The tray rack of our freeze dryer needs a base. It stands in a plastic ring during drying and on a bench while being loaded.

Heights are from the ring's floor, radii from the rack's axis. The ring's recess has a radius of 110 mm, and widens above +3.5 to 114.5 mm at the ring's rim, which is at +11.5. In its middle is the mouth of a guide tube, 59 mm in radius, with a lip 1.2 mm high out to 70 mm. All the vapour, 1 kg a day at 10 Pa, passes down through you into that tube.

Two uprights, 25 mm wide and 5 mm thick, stand left and right with their inner faces at 102 mm and end at +2. Each is screwed to a 304 block, 8 mm high and 25 mm wide, which reaches in to 94 mm. The blocks' tops are at +11.5, and you lie on them.

The loaded rack weighs 81 N. It is washed with water and mild detergent. 300 a year, please.

Laser-cut 304 sheet, 1.5 mm thick, makes plate and legs in one piece, and the blocks can be welded to it.

Six legs, 16 mm wide, are bent down from the plate. They are 11.5 mm long, so they reach 2 mm below the uprights and the rack stands on them alone, in the ring or on a bench. Their outer faces are at 108.5 mm, which centres the rack in the recess within 1.5 mm. Reliefs of 2 mm beside each leg keep the bend from tearing the plate.

Seven holes of 44 mm let the vapour through. Together they open 10,600 mm², nearly as much as the guide tube's 11,000 mm².

Each upright brings 40 N down between two legs. At the block's edge, 36 mm of plate bears 20 N x 41 mm / (36 x 1.5²/6) = 61 MPa, low for 304. The plate is notched at the left and right, where the uprights stand.

The part in CadQuery (millimetres):

```python
"""Rack foot. z = 0 is the plate's underside, 11.5 above the ring's floor."""

import cadquery as cq

RELIEF = 2
RING_H = 13.5
RING_FLOOR = 2
SHELF_T = 1.5
FOOT_R = 112
SHELF_HOLE, SHELF_HOLE_R, SHELF_HOLES = 44, 62, 6
LEGS, LEG_W, LEG_R, LEG_H = 6, 16, 108.5, RING_H - RING_FLOOR  # the rack stands on these, on a bench or centred in the ring
RACK_HALF = 102
UPRIGHT_W = 25

root = LEG_R - 2 * SHELF_T - RELIEF
leg = (
    cq.Workplane("XZ")
    .moveTo(LEG_R, -LEG_H)
    .lineTo(LEG_R, -SHELF_T)
    .tangentArcPoint((LEG_R - 2 * SHELF_T, SHELF_T), relative=False)
    .lineTo(root, SHELF_T)
    .lineTo(root, 0)
    .lineTo(LEG_R - 2 * SHELF_T, 0)
    .tangentArcPoint((LEG_R - SHELF_T, -SHELF_T), relative=False)
    .lineTo(LEG_R - SHELF_T, -LEG_H)
    .close()
    .extrude(LEG_W / 2, both=True)
)

foot = (
    cq.Workplane("XY")
    .circle(FOOT_R)
    .extrude(SHELF_T)
    .pushPoints([(-FOOT_R, 0), (FOOT_R, 0)])
    .rect(2 * (FOOT_R - RACK_HALF), UPRIGHT_W + 1)
    .cutBlind(SHELF_T)
    .polarArray(SHELF_HOLE_R, 30, 360, SHELF_HOLES)
    .circle(SHELF_HOLE / 2)
    .cutBlind(SHELF_T)
    .pushPoints([(0, 0)])
    .circle(SHELF_HOLE / 2)
    .cutBlind(SHELF_T)
    .polarArray(FOOT_R, 30, 360, LEGS)
    .rect(2 * (FOOT_R - root), LEG_W + 2 * RELIEF)
    .cutBlind(SHELF_T)
)
for i in range(LEGS):
    foot = foot.union(leg.rotate((0, 0, 0), (0, 0, 1), 30 + i * 360 / LEGS))

result = foot
```
